Each of 10,000 servo motors a year needs a field for its ratings that survives hose washing and a warm aluminium housing. It goes on a flat panel 36 mm wide and 95 mm long, and must also cover two 3 mm pins set 0.1 mm below the surface, 9.5 mm to one side of the panel's centreline and 34.4 and 74 mm from its front end.

The label has to stay readable when wet and hide two pins, so it is a single piece of self-adhesive polyester film, 0.1 mm thick. Paper would not stand the washing.

It takes the panel's full 36 mm width and is 69 mm long. Centred on the panel it runs from 13 to 82 mm, so it passes the edge of the farther pin by 6.5 mm, enough for the adhesive to close round it. The corners have a 1 mm radius because a sharp corner lifts first under a jet. The plain outline is cut from the roll with a steel-rule die.

CAD program (CadQuery, mm):

```python
"""Rating label."""

import cadquery as cq

PANEL = 36
LABEL_L, LABEL_T = 69, 0.1


label = cq.Workplane("XY").rect(LABEL_L, PANEL).extrude(LABEL_T).edges("|Z").fillet(1)

result = label
```
